- Job: tie an outer rail to an inner rail in the wheeled base of a sack manipulator, so that both carry the column's tilting load.
- Neighbours: two parallel rails of 35 x 35 x 5 mm S235 square tube, level with each other. Their facing sides are 252.5 mm apart.
- Places: three on each side of the base, at -220, 0 and +220 mm from its middle.
- Load: the column tilts with 2.0 kN m, which puts 5.1 kN on an inner rail. Allow a third, 1.7 kN up or down, for each piece.
- The tops of the rails must stay free of steps.
- Indoors, dusty. 1,200 a year.

The gap fixes the length at 252.5 mm, and the level tops suggest the rails' own section. I use the same 35 x 35 x 5 mm S235 tube, sawn square at both ends and welded between the rails. One bar size then serves the whole grid, and nothing has to be coped or drilled.

Held at both ends, the piece bends with 1.7 kN x 0.2525 m / 2 = 0.21 kN m. The section modulus is about 4.8 cm³, so the stress is about 44 MPa. A 3 mm wall would also carry this. The 5 mm wall is there because it comes off the same bar as the rails, not because the load asks for it.

The rails close both ends, so no plugs are needed.

The part in CadQuery (millimetres):

```python
"""Rung."""

import cadquery as cq

SMALL = 35
THICK_WALL = 5
TUBE_R = 4
BASE_W = 1000
INNER_X = 195
SIDE_X = (BASE_W - SMALL) / 2
RUNG_L = SIDE_X - INNER_X - SMALL


def tube_corner(wall):
    return max(TUBE_R, wall + 1)


length = RUNG_L
w = SMALL
h = SMALL
wall = THICK_WALL

outer = (
    cq.Workplane("YZ")
    .rect(w, h)
    .extrude(length)
    .edges("|X")
    .fillet(tube_corner(wall))
)
bore = (
    cq.Workplane("YZ")
    .rect(w - 2 * wall, h - 2 * wall)
    .extrude(length)
    .edges("|X")
    .fillet(tube_corner(wall) - wall)
)

result = outer.cut(bore)
```
